A sliding table has to ride above a fixed cover, and a pair of supports, one at each side, bridges the height. Each stands on an 8 mm thick carriage plate that runs from x −45 to 45 mm and has M4 threads at x −30 and 22. The table's underside lies 26.5 mm above that plate; its M4 screws come down at x −71, 7 and 36.5 and reach 6.8 mm below the underside. All screws lie in one line, 7 mm outside the cover's side wall. The table carries 10 kg, which may sit at its front edge, x −106, over one support. Glue may drip on the part. 600 are needed a year.

The table overhangs the carriage plate at the front, so this is a short cantilever as well as a spacer. A bar 140 mm long, from x −98 to 42, supports all three table screws.

It is 12 mm thick, which leaves 1 mm to the cover. With all 98 N at the table's front edge, the bar bends most at the plate's edge: 98 × 61 mm over 12 × 26.5² / 6 = 1,404 mm³ gives 4 MPa.

The screws into the carriage plate go in from above. Their counterbores are 13.5 mm deep, so a 20 mm screw passes 13 mm of bar and enters the plate by 7 mm. The 8 mm counterbores leave 2 mm of wall on each side.

The table's threads are 9 mm deep, between and beyond the counterbores. The bar is milled from 6061-T6 plate in two set-ups and anodised, so glue meets a closed surface.

The model, in build123d:

```python
"""Cheek."""

from collections import namedtuple
from build123d import *

PITCH = {3: 0.5, 4: 0.7, 5: 0.8, 6: 1.0, 16: 1.5}
CLEARANCE = {3: 3.4, 4: 4.5, 5: 5.5, 6: 6.6}
COUNTERBORE = {3: 6, 4: 8, 5: 9.5, 6: 11}
CHEEK_T = 12
CHEEK_H = 26.5
CHEEK_U = (-98, 42)
CHEEK_SCREWS = (-30, 22)
TABLE_U = (-106, 49)
TABLE_SCREWS = (-71, 7)
FIXTURE_L = 130
FENCE_L = TABLE_U[1] - TABLE_U[0] - FIXTURE_L
FENCE_U = TABLE_U[1] - FENCE_L / 2
CUT = Mode.SUBTRACT
HANGING = (Align.CENTER, Align.CENTER, Align.MAX)
Holes = namedtuple("Holes", "at d depth through tap thread head sink cone ream", defaults=(0, 0, 0, 0, 0, False))


def on(side, level, spots):
    """Places on the face that looks toward side; the z of each points out of the metal."""
    k = "XYZ".index(side[1])
    normal = [(1 if side[0] == "+" else -1) * (i == k) for i in range(3)]
    return [Location(Plane((*spot[:k], level, *spot[k:]), z_dir=normal)) for spot in spots]


def counterbored(at, m, thickness, sink):
    return Holes(at, CLEARANCE[m], thickness, True, head=COUNTERBORE[m], sink=sink)


def tapped(at, m, thread, through=0):
    """Blind holes are drilled three pitches past the thread."""
    return Holes(at, m - PITCH[m], through or thread + 3 * PITCH[m], bool(through), tap=m, thread=thread)


def drill(table):
    for holes in table.values():
        with Locations(*holes.at):
            Cylinder(holes.d / 2, holes.depth, align=HANGING, mode=CUT)
            if holes.tap:
                Cylinder(holes.tap / 2, holes.thread, align=HANGING, mode=CUT)
            if holes.head:
                Cylinder(holes.head / 2, holes.sink, align=HANGING, mode=CUT)
            if holes.cone:
                Cone(0, holes.cone / 2, holes.cone / 2, align=HANGING, mode=CUT)
            if not holes.through:
                with Locations((0, 0, -holes.depth)):
                    Cone(0, holes.d / 2, 0.3 * holes.d, align=HANGING, mode=CUT)


def area(x0, x1, y0, y1, r=0, mode=Mode.ADD):
    with Locations(((x0 + x1) / 2, (y0 + y1) / 2)):
        if r:
            RectangleRounded(abs(x1 - x0), abs(y1 - y0), r, mode=mode)
        else:
            Rectangle(abs(x1 - x0), abs(y1 - y0), mode=mode)


def cheek_holes():
    return {
        "saddle": counterbored(on("+Z", CHEEK_H, [(u, 0) for u in CHEEK_SCREWS]), 4, CHEEK_H, 13.5),
        "table": tapped(on("+Z", CHEEK_H, [(u, 0) for u in (*TABLE_SCREWS, FENCE_U)]), 4, 9),
    }


with BuildPart() as cheek:
    with BuildSketch():
        area(*CHEEK_U, -CHEEK_T / 2, CHEEK_T / 2, 1)
    extrude(amount=CHEEK_H)
    drill(cheek_holes())

result = cheek.part
```
